Please design the removable top and back of the hood that houses the motor of a shaking water bath. A fan on it blows room air in, to cool the motor and hold back steam; the air leaves at the top.

Datum: hood centreline, outer face of the hood's front, deck top; x right, y back, z up.
- Hood front: its top edge reaches back to y 24, underside at z 110.5.
- Side walls: outer faces at x ±123, inner ±122; tops at z 109, rear edges at y 96.
- Rear flange of the hood's floor: face at y 97, M4 threads at x ±50, z 10.5.
- Fan: 40 x 40 x 10 mm, 10 m³/h, inside the back at x -98, z 78; screws 4.2 mm, on a 32 mm square.
- Motor: top at z 92, from y 9 to 89.

The cover comes off rearward. Apart from screw heads, nothing may pass the deck's rear edge at y 99.5. Fingers must stay out. It is wiped with 70% ethanol. 300 a year.

Top and back come off together, so they are one 1 mm sheet of 304, laser-cut, folded and polished. At 248 mm wide it overhangs each side wall by 1 mm.

The top slips up to 9 mm under the hood front's edge, which holds it down without screws. Two screws through the back do the rest. Between the side walls and that edge there is 1.5 mm, so the sheet has 0.5 mm to slide in.

The front edge would be a free edge about 240 mm long, so it is folded down 14 mm to stiffen it. The fold ends at z 96.5, 4.5 mm above the motor, and clears it when the cover is drawn back.

Air enters through eight 24 x 3 mm slots in front of the fan. It leaves through 42 slots of 28 x 3 mm in the top, about 3,450 mm² in all. Even the fan's full 10 m³/h passes these at only 0.8 m/s. At 3 mm wide, no slot admits a finger.

The model, in CadQuery:

```python
"""Hood cover."""

import cadquery as cq

T = 1
HEAVY = 1.5
CLEAR = 4.5
HEIGHT = 450
DECK_Z = 338
SLOT_W, SLOT_L, SLOT_PITCH, SLOT_ROW, SLOTS = 3, 28, 10, 34, 21
HOOD_W = 248
HOOD_D = 98
HOOD_H = HEIGHT - DECK_Z
HOOD_SEAM = 24
HOOD_X = HOOD_W / 2 - 1
COVER_SCREWS, COVER_SCREW_H = (-50, 50), 10.5
FAN = (-98, 78)
FAN_PITCH = 32


def fold(outside, inside, width):
    """A strip with one bend, centred on x = 0: three (y, z) points on each face, the bend is one thickness inside."""
    return (
        cq.Workplane("YZ")
        .polyline(outside + inside[::-1])
        .close()
        .extrude(width / 2, both=True)
        .edges(cq.selectors.NearestToPointSelector((0, *inside[1])))
        .fillet(T)
        .edges(cq.selectors.NearestToPointSelector((0, *outside[1])))
        .fillet(2 * T)
    )


FAN_SCREWS = [
    (FAN[0] + x, FAN[1] + z)
    for x in (-FAN_PITCH / 2, FAN_PITCH / 2)
    for z in (-FAN_PITCH / 2, FAN_PITCH / 2)
]

top = HOOD_H - HEAVY
cover = fold(
    [(HOOD_D, 1), (HOOD_D, top), (HOOD_SEAM - 6, top)],
    [(HOOD_D - T, 1), (HOOD_D - T, top - T), (HOOD_SEAM - 6, top - T)],
    HOOD_W,
)
stiffener = fold(
    [(HOOD_SEAM, top), (HOOD_SEAM - 9, top), (HOOD_SEAM - 9, top - 14)],
    [(HOOD_SEAM, top - T), (HOOD_SEAM - 9 + T, top - T), (HOOD_SEAM - 9 + T, top - 14)],
    2 * (HOOD_X - 3),
)  # stiffens the top
cover = cover.union(stiffener)

top_slots = (
    cq.Workplane("XY", origin=(0, 60, top))
    .rarray(SLOT_PITCH, SLOT_ROW, SLOTS, 2)
    .slot2D(SLOT_L, SLOT_W, 90)
    .extrude(-T)
)
back = cq.Workplane("XZ", origin=(0, HOOD_D, 0))
fan_slots = (
    back.center(*FAN)
    .rarray(4.5, 1, 8, 1)
    .slot2D(24, SLOT_W, 90)  # the fan blows in here: it cools the motor and keeps steam out
    .extrude(T)
)
screw_holes = (
    cq.Workplane("XZ", origin=(0, HOOD_D, 0))
    .pushPoints([(x, COVER_SCREW_H) for x in COVER_SCREWS] + FAN_SCREWS)
    .circle(CLEAR / 2)
    .extrude(T)
)

result = cover.cut(top_slots).cut(fan_slots).cut(screw_holes)
```
